At each end of a robot's cable conduit, the bundle of leads and air tubes must be held so that pull and twist never reach the plugs. Design that holder, one shape for both ends.

The conduit's fitting comes through a wall with a 32 mm thread. Its locknut, 36 mm across flats and 4 mm high, can clamp something against the wall; at one end the flat there is only 52 mm across. The bundle leaves the fitting along its axis but may lie up to 11 mm to one side. It is wrapped in rubber to 22 mm, over 18 mm of length, and held by two cable ties 3.6 mm wide.

Assume a careless tug of 50 N along the bundle. The arm moves all day, so nothing may chafe a lead. Dry indoor air. 8,000 a year.

The locknut is there anyway, so a ring under it fixes the holder without further screws. Ring and leg are one piece of 1.5 mm DC01, laser-cut and bent once. It is tumbled to round every edge near the leads, then zinc-plated.

The ring is 42 mm across with a 32.3 mm hole. The leg's inner face stands 21.5 mm from the axis, 0.7 mm outside the nut's corners, and the leg fits within the 52 mm flat. The wrapped bundle then lies against it, 10.5 mm off the axis.

The bend is tighter than that. Its inner radius of 1.5 mm begins 20 mm from the axis, and the nut's corners reach 20.8 mm: on an unbroken bend, a sharp-cornered nut rides up by 0.2 mm and doesn't clamp the ring flat. So a window 12 mm wide is cut through the middle of the bend. The corners pass over the bend only within 5.7 mm of its middle, so they turn freely in the window, whichever face of the nut is to the ring.

The leg is 24 mm wide and 48 mm long. Two pairs of notches, 4 mm wide and 4 mm deep, take the ties, so these can't slide along it when the bundle pulls.

A 50 N tug acts 11.75 mm from the leg's middle. At the notches, where 16 mm of width remain, it bends the sheet with 588 / 6 = 98 MPa. Beside the window 12 mm remain, and there it is 588 / 4.5 = 131 MPa. Both are below yield, which for the softest DC01 is 140 MPa. In the hollow of the bend, though, the tight curve raises the 131 MPa 1.28 times, to 168 MPa, so the softest sheet may yield there in its skin. The bend gives way only when its whole thickness yields, at 140 × 6.75 = 945 N mm, 1.6 times the tug's 588.

The part in CadQuery (millimetres):

```python
"""Harness anchor. A locknut clamps its ring at each end of the conduit. The harness is tied in the notches of its leg."""

import cadquery as cq

CONDUIT_THREAD = 32
SHEET, BEND_R = 1.5, 1.5
ANCHOR_R, ANCHOR_LEG, ANCHOR_L, ANCHOR_HALF, ANCHOR_NECK, ANCHOR_NOTCH = 21, 21.5, 48, 12, 8, 4  # its leg clears the locknut's corners
TIE_DEPTHS = (34, 43)
WINDOW_W, WINDOW_REACH = 12, SHEET + BEND_R + 0.5  # the locknut's corners turn in it; it runs just past both ends of the bend

ANCHOR_LINE = [(-ANCHOR_R - 1, 0), (ANCHOR_LEG + SHEET, 0), (ANCHOR_LEG + SHEET, -ANCHOR_L)]

# the bent strip
folded = (
    cq.Workplane("XZ")
    .polyline(ANCHOR_LINE + [(ANCHOR_LEG, -ANCHOR_L), (ANCHOR_LEG, -SHEET), (-ANCHOR_R - 1, -SHEET)])
    .close()
    .extrude(ANCHOR_R + 1, both=True)
    .edges("|Y")
    .edges(cq.selectors.NearestToPointSelector((ANCHOR_LEG + SHEET, 0, 0)))
    .fillet(BEND_R + SHEET)
    .edges("|Y")
    .edges(cq.selectors.NearestToPointSelector((ANCHOR_LEG, 0, -SHEET)))
    .fillet(BEND_R)
)

# the ring and the leg in plan
anchor_plan = (
    cq.Workplane("XY")
    .circle(ANCHOR_R)
    .extrude(-ANCHOR_L)
    .union(cq.Workplane("XY").center(ANCHOR_L / 2, 0).rect(ANCHOR_L, 2 * ANCHOR_HALF).extrude(-ANCHOR_L))
    .cut(cq.Workplane("XY").circle((CONDUIT_THREAD + 0.3) / 2).extrude(-ANCHOR_L))
)

notches = (
    cq.Workplane("YZ", origin=(ANCHOR_LEG, 0, 0))
    .pushPoints([(side * ANCHOR_HALF, -depth) for side in (-1, 1) for depth in TIE_DEPTHS])
    .rect(2 * (ANCHOR_HALF - ANCHOR_NECK), ANCHOR_NOTCH)
    .extrude(2 * SHEET, both=True)
)

# the window through the bend
window = cq.Workplane("XY", origin=(ANCHOR_LEG + SHEET, 0, 0)).box(2 * WINDOW_REACH, WINDOW_W, 2 * WINDOW_REACH)

result = folded.intersect(anchor_plan).cut(notches).cut(window)
```
